Design the stand for an indoor blimp's lifting motor. It sits on top of the keel, a level carbon tube of 8 mm outside and 6 mm inside diameter, which may be drilled.

Datum: where the motor's vertical axis crosses the keel's. The motor points up. Four M3 screws enter its base from below, 3 mm deep at most, on a cross of 16 × 19 mm that may be turned to any angle. The bell is 27.9 mm across and turns; the shaft's end needs a little room underneath. A hexagon key must reach all four screws before the stand goes on the keel.

Thrust is up to 2.3 N, up or down, and torque peaks at 33 mN m. Along the keel, cable ties begin 28 mm ahead of the datum and 34 mm behind it. Light, for indoor use. 5 a year.

A leg straight under the motor would cover the screws. So the leg stands behind, centred 18.5 mm aft of the motor's axis, and a rib carries the plate forward from it. The screw cross is turned 45°, which lets the 4.6 mm rib pass between the heads.

The offset costs little. At the leg's face, thrust bends the rib with 2.3 × 11.3 = 26 N mm; on its section there, 7.5 mm high and 4.6 mm wide, that is 0.6 MPa even without the plate's help. PA12 carries this easily, and sintering makes leg, rib and sleeve in one piece.

The sleeve is 16 mm long and slit, with an M2 screw through it and the keel, so neither torque nor thrust can turn the motor out of upright. The seat lies 16 mm above the keel's axis, which leaves 8.5 mm between plate and tube for the screw heads. At 3.5 mm the plate lets an M3 × 6 screw enter by 2.5 mm, short of the motor's limit.

The model, in CadQuery:

```python
"""Heave mount. Stands the heave motor on the keel; the leg is behind the motor and the rib runs between its screws, so that a key reaches them."""

import math
import cadquery as cq

KEEL_D = 8
PLAY = 0.1
COLLAR_WALL = 2.2
LEAD_IN = 0.4
SLEEVE_SPAN = 13
SLEEVE_BOSS_D = 7
SLEEVE_HOLE = 2.2
EAR = 7.6
SLIT = 1.8
SCREW_OUT = 4.3
M2_NUT_AF = 4.1
NUT_SINK = 1.6
M3_HOLE = 3.4
LARGE = dict(d=27.9, h=16, base=25.6, stator=22, stack=4, shaft=5, stud=13, seat=11, mx=16, my=19, thread=3, deep=3, bearing=(3, 7, 3))  # outrunner 2204
MOTOR_TURN = 45  # of the screw cross on its plate
HEAVE_PLATE_T = 3.5
HEAVE_RISE = 16
HEAVE_LEG_X = -18.5
HEAVE_LEG_L = 16
HEAVE_RIB_T = 4.6


def sleeve_r(d):
    return (d + PLAY) / 2 + COLLAR_WALL


def nut_seat(hole, reach):
    """Room for an M2 nut at the +y end of the sleeve's screw, and for its screw."""
    seat = cq.Workplane("XZ", origin=(0, SLEEVE_SPAN / 2, 0))
    nut = seat.polygon(6, M2_NUT_AF / math.cos(math.pi / 6)).extrude(-3)
    return nut.union(seat.circle(hole / 2).extrude(reach))


def bore(d, length):
    """A hole along x, with a lead-in at both ends."""
    r, end = d / 2, length / 2
    return (
        cq.Workplane("XY")
        .polyline([
            (-end, 0),
            (-end, r + LEAD_IN),
            (-end + LEAD_IN, r),
            (end - LEAD_IN, r),
            (end, r + LEAD_IN),
            (end, 0),
        ])
        .close()
        .revolve(360, (0, 0, 0), (1, 0, 0))
    )


def collar(d, length):
    return (
        cq.Workplane("YZ", origin=(-length / 2, 0, 0))
        .circle(sleeve_r(d))
        .extrude(length)
        .edges("%CIRCLE")
        .chamfer(0.5)
    )


def collar_room(d, length):
    """Bore and slit."""
    depth = d / 2 + SCREW_OUT + EAR
    slit = cq.Workplane("XY").box(length, SLIT, depth).translate((0, 0, -depth / 2))
    return bore(d + PLAY, length).union(slit)


def sleeve(d, length):
    """The body and the room of a collar whose screw goes through the tube, so that washer and nut only press the nylon onto it."""
    boss = (
        cq.Workplane("XZ", origin=(0, -SLEEVE_SPAN / 2, 0))
        .circle(SLEEVE_BOSS_D / 2)
        .extrude(-(SLEEVE_SPAN + NUT_SINK))
    )
    return collar(d, length).union(boss), collar_room(d, length).union(nut_seat(SLEEVE_HOLE, SLEEVE_SPAN))


def motor_holes(motor):
    return [(motor["mx"] / 2, 0), (-motor["mx"] / 2, 0), (0, motor["my"] / 2), (0, -motor["my"] / 2)]


def motor_plate(motor, thickness, hole, opening):
    """The plate under a motor's base, with its four screw holes and the room for the shaft's end."""
    plate = cq.Workplane("XY").circle(motor["d"] / 2).extrude(-thickness)
    room = (
        cq.Workplane("XY")
        .pushPoints(motor_holes(motor))
        .circle(hole / 2)
        .extrude(-thickness)
        .union(cq.Workplane("XY").circle(opening / 2).extrude(-thickness))
    )
    return plate, room


plate, holes = [
    part.rotate((0, 0, 0), (0, 0, 1), MOTOR_TURN).translate((0, 0, HEAVE_RISE))
    for part in motor_plate(LARGE, HEAVE_PLATE_T, M3_HOLE, 6)
]
body, rooms = [part.translate((HEAVE_LEG_X, 0, 0)) for part in sleeve(KEEL_D, HEAVE_LEG_L)]
low, under, front = KEEL_D / 2 + 1, HEAVE_RISE - HEAVE_PLATE_T, HEAVE_LEG_X + HEAVE_LEG_L / 2

leg = (
    cq.Workplane("XY", origin=(HEAVE_LEG_X, 0, 0))
    .rect(HEAVE_LEG_L - 1.5, 9)
    .extrude(HEAVE_RISE)
    .edges("|Z")
    .fillet(2)
)
rib = (
    cq.Workplane("XZ", origin=(0, HEAVE_RIB_T / 2, 0))
    .polyline([(HEAVE_LEG_X, low), (front + 3, low), (LARGE["seat"], under), (HEAVE_LEG_X, under)])
    .close()
    .extrude(HEAVE_RIB_T)
)

mount = body.union(leg).union(plate).union(rib).cut(rooms).cut(holes)

result = mount
```
